The bowl behind a banjo's body reflects sound forward. Its side wall exists; this part closes the rear.

- Datum: the wall's rear-facing glue ledge. The ledge runs from radius 161 mm out to a rebate 334.5 mm in diameter, into which this part drops.
- It may reach 30 mm behind the ledge; beyond that the carrying case is in the way.
- The player's body presses on it with up to 150 N.
- Air moves from heated winter rooms to damp summer stages. The part must not split or break its glue joint.
- The outside is on show. The inside should be smooth, to reflect sound.
- The factory has a large router but no press for veneers.
- 2,000 a year.

Without a veneer press, a moulded shell is out, so the back is carved from solid wood. Two book-matched mahogany boards are joined and routed on both faces to a disc 334 mm across, which leaves 0.25 mm all round in the rebate.

The climate decides the shape. Solid wood swells across its grain, and a flat panel glued at its edge would push straight against the joint. A dome can rise and fall instead. Both faces have a 1,067 mm radius and the dome rises 12.2 mm. With 5 mm of thickness the part reaches 17.2 mm behind the ledge, so it can be cut from an 18 mm panel. The curve also stiffens it against the player's body; how much it gives is to be tested.

Outside radius 161 both faces are flat, which gives a glue land 6 mm wide. Quartered, dry boards keep the seasonal movement small.

The part in FreeCAD (millimetres):

```python
"""Resonator back. Two book-matched boards, carved to a dome with a flat glue land."""

from math import sqrt
import FreeCAD as App
import Part
from FreeCAD import Vector

RESO_R = 175.5
WALL_T = 12
LINING_T = 2.5
BACK_R, BACK_T, DOME_R = 167, 5, 1067  # a carved back
WALL_R = RESO_R - WALL_T
LINING_R = WALL_R - LINING_T


def dome(r):
    """Height of the back's inner face at radius r, from its glue land."""
    return sqrt(DOME_R ** 2 - LINING_R ** 2) - sqrt(DOME_R ** 2 - r * r)


mid_r = LINING_R / 2

inner_top = Vector(0, 0, dome(0))
inner_mid = Vector(mid_r, 0, dome(mid_r))
inner_rim = Vector(LINING_R, 0, 0)
drop = Vector(0, 0, -BACK_T)

inner = Part.Arc(inner_top, inner_mid, inner_rim).toShape()
edge = Part.makePolygon([
    inner_rim,
    Vector(BACK_R, 0, 0),
    Vector(BACK_R, 0, -BACK_T),
    inner_rim + drop,
])
outer = Part.Arc(inner_rim + drop, inner_mid + drop, inner_top + drop).toShape()
axis = Part.makeLine(inner_top + drop, inner_top)

profile = Part.Face(Part.Wire([inner] + edge.Edges + [outer, axis]))
result = profile.revolve(Vector(0, 0, 0), Vector(0, 0, 1), 360)
Part.show(result)
```
